- **Needed:** a plain bearing liner for the cradle on which a pump's tilting plate swings. Two per pump, 2,000 a year.
- **Datum:** the swing axis, and the pump's middle plane across it.
- **Runner:** ductile iron, convex, radius 45.95 mm. It swings through 17.5 degrees. A shoulder beside it ends 38.5 mm from the middle plane.
- **Oil:** a groove in the runner, 43 to 47 mm from the middle plane, reaches up to 29.4 degrees either side of the seat's centre. The liner must always cover it.
- **Seat:** iron, concave, radius 48.5 mm, 91 degrees long, usable from 40 to 58.5 mm from the middle plane.
- **Locating pin:** 4 mm, at the seat's centre, 53.4 mm from the middle plane, standing 2 mm proud.
- **Load:** up to 34 kN, with slow movement in oil.

Slow swinging under 34 kN suits aluminium bronze against an iron runner. The gap between runner and seat is 2.55 mm, so one thickness of 2.5 mm strip does, cut flat by laser with its hole and then rolled to a 46 mm inner radius.

The shell is 19 mm wide and spans 86 degrees. Its projected area is 62.7 x 19 = 1,190 mm², so 34 kN presses at 29 MPa, a little more beside the oil groove. Its ends lie 13.6 degrees beyond the groove's furthest reach, which keeps the oil in.

It lies from 39 to 58 mm from the middle plane, so its inner edge also guides the runner's shoulder, with 0.5 mm of play. That edge overhangs the seat by 1 mm, where 29 MPa bends the 2.5 mm strip at only 14 MPa.

The 4.2 mm hole sits 4.9 mm off the shell's centre line, clear of the groove. The pin stops 0.5 mm below the running surface.

The part in build123d (millimetres):

```python
"""Cradle shell. The swing axis is y, and the seat's centre lies toward +z.

y = 0 is the shell's own middle, 48.5 mm from the pump's middle plane; +y points away from that plane.
"""

from build123d import *

PIN_D = 4
PIN_SLOT = PIN_D + 0.2
CRADLE_R = 46
SHELL_T = 2.5
SHELL_W = 19
SHELL_ARC = 86
SHELL_Y = 48.5
SHELL_PIN_Y = 53.4

with BuildPart() as shell:
    with BuildSketch(Plane.YZ.rotated((0, -SHELL_ARC / 2, 0))):
        with Locations((0, CRADLE_R + SHELL_T / 2)):
            Rectangle(SHELL_W, SHELL_T)
    revolve(axis=Axis.Y, revolution_arc=SHELL_ARC)
    with Locations((0, SHELL_PIN_Y - SHELL_Y)):
        Hole(PIN_SLOT / 2)

result = shell.part
```
